- Joins a right-angle gearbox to a ball screw's bearing block and encloses the coupling between them.
- Datum: screw axis and the bearing block's outer face; outward positive, mm.
- Bearing block: 48 spigot, 4 long; M5 threads at ±15 across, ±28 up and down.
- Screw end: 10 diameter, reaching 51 out. A 46 diameter retainer and its screws lie around it.
- Gearbox: 50 pilot, 5 long; four M5 on a 70 circle at 45°, entering 8. Its nose and 14 mm shaft reach 42 in from its face.
- Coupling: 30 × 35, from 40 to 75 out; its clamp screws are tightened from above.
- Lids, centred 70 out: top 68 × 72, M3 on 54 × 57; one side 58 × 60, M5 on 42 × 45.
- Connector bracket, other side: M4 at 23 and 83 out, 19 up.
- Bed 40 below the axis.
- Peak torque 6.8 N m; the drive weighs 2.6 kg.
- 500 a year.

Two shafts must meet in line, so both pilots are bored in one holding: 48 mm right through and 50 mm for the first 6 mm at the gearbox end. The length is 106 mm: 42 for the gearbox's nose and shaft, 51 for the screw's end and 13 between them.

A 72 mm square bar of 6061-T6, sawn and milled, leaves 12 mm of wall at the sides of the 48 mm bore. It stands 4 mm clear of the bed. The load is light, since 2.6 kg hung at 136 mm makes only 3.5 N m.

The screws into the bearing block go in from the gearbox end. Counterbores 73 mm deep let an M5 × 45 reach 12 mm past the joint, so no flange is needed outside. A 54 × 40 mm window in the top gives a key access to the coupling. The side has a smaller window, 44 × 28 mm, and the top a step 12 mm long beside the bearing block.

The part in CadQuery (millimetres):

```python
"""Coupling housing. X = 0 is the bearing block's outer face, and outward is -X; Z is up from the screw axis."""

import math
import cadquery as cq

PITCH = {3: 0.5, 4: 0.7, 5: 0.8}
CLEAR = {5: 5.5}
COUNTERBORE = {5: 9.5}
DRILL_POINT, CORE_RUN_OUT = 140, 2.5  # degrees; pitches drilled beyond a blind thread
LEAD_IN = 0.5
SPIGOT_D = 48
HOUSING_L, HOUSING_W, HOUSING_R = 106, 72, 1
STEP_L, STEP_DEPTH = 12, 3.5  # step across the top, next to the bearing block
LID_X = -70  # middle of both plates
TOP_PITCH = (54, 57)
SIDE_PITCH = (42, 45)
TOP_WINDOW, TOP_WINDOW_X, TOP_WINDOW_DEPTH = (54, 40), -66, 24
SIDE_WINDOW, SIDE_WINDOW_DEPTH, WINDOW_R = (44, 28), 18, 6
HOUSING_PITCH, HOUSING_SINK = (30, 56), 73  # M5 screws that go in from the gearbox end
CASE_PILOT_D = 50
CASE_PILOT_L = 5
CASE_CIRCLE = 70
PANEL_X = -53
PANEL_SCREW_PITCH = 60
PANEL_SCREW_Z = 19


def tapped(places, m, depth):
    """Blind tapped holes, with their drill points, at the places on a workplane."""
    core = m - PITCH[m]
    core_depth = depth + CORE_RUN_OUT * PITCH[m]
    point_length = core / 2 / math.tan(math.radians(DRILL_POINT / 2))
    hole = (
        cq.Workplane("XZ")
        .polyline([
            (0, 0),
            (m / 2, 0),
            (m / 2, -depth),
            (core / 2, -depth),
            (core / 2, -core_depth),
            (0, -core_depth - point_length),
        ])
        .close()
        .revolve(360, (0, 0, 0), (0, 1, 0))
        .val()
    )
    return places.eachpoint(lambda loc: hole.moved(loc), useLocalCoordinates=True)


housing = cq.Workplane("YZ").rect(HOUSING_W, HOUSING_W).extrude(-HOUSING_L).edges("|X").fillet(HOUSING_R)

step = cq.Workplane("XY", origin=(-STEP_L / 2, 0, HOUSING_W / 2)).rect(STEP_L, HOUSING_W).extrude(-STEP_DEPTH)
housing = housing.cut(step)

# pilot bores
pilot_end = -HOUSING_L + CASE_PILOT_L + 1
bore = (
    cq.Workplane("XY")
    .polyline([
        (-HOUSING_L, 0),
        (-HOUSING_L, CASE_PILOT_D / 2 + LEAD_IN),
        (-HOUSING_L + LEAD_IN, CASE_PILOT_D / 2),
        (pilot_end, CASE_PILOT_D / 2),
        (pilot_end, SPIGOT_D / 2),
        (-LEAD_IN, SPIGOT_D / 2),
        (0, SPIGOT_D / 2 + LEAD_IN),
        (0, 0),
    ])
    .close()
    .revolve(360, (0, 0, 0), (1, 0, 0))
)
housing = housing.cut(bore)

top_window = (
    cq.Workplane("XY", origin=(TOP_WINDOW_X, 0, HOUSING_W / 2))
    .rect(*TOP_WINDOW)
    .extrude(-TOP_WINDOW_DEPTH)
    .edges("|Z")
    .fillet(WINDOW_R)
)
side_window = (
    cq.Workplane("XZ", origin=(LID_X, -HOUSING_W / 2, 0))
    .rect(*SIDE_WINDOW)
    .extrude(-SIDE_WINDOW_DEPTH)
    .edges("|Y")
    .fillet(WINDOW_R)
)
housing = housing.cut(top_window).cut(side_window)

gearbox_end = cq.Workplane("ZY", origin=(-HOUSING_L, 0, 0))
top = cq.Workplane("XY", origin=(LID_X, 0, HOUSING_W / 2))
side = cq.Workplane("XZ", origin=(LID_X, -HOUSING_W / 2, 0))
panel = cq.Workplane("ZX", origin=(PANEL_X, HOUSING_W / 2, PANEL_SCREW_Z))

# drive block screws
housing = (
    housing.copyWorkplane(gearbox_end)
    .rarray(HOUSING_PITCH[1], HOUSING_PITCH[0], 2, 2)
    .cboreHole(CLEAR[5], COUNTERBORE[5], HOUSING_SINK)
)

# gearbox screws
housing = housing.cut(tapped(gearbox_end.polarArray(CASE_CIRCLE / 2, 45, 360, 4), 5, 9.5))
# top plate screws
housing = housing.cut(tapped(top.rarray(*TOP_PITCH, 2, 2), 3, 7))
# side plate screws
housing = housing.cut(tapped(side.rarray(*SIDE_PITCH, 2, 2), 5, 9))
# bracket screws
housing = housing.cut(tapped(panel.rarray(1, PANEL_SCREW_PITCH, 1, 2), 4, 8.5))

result = housing
```
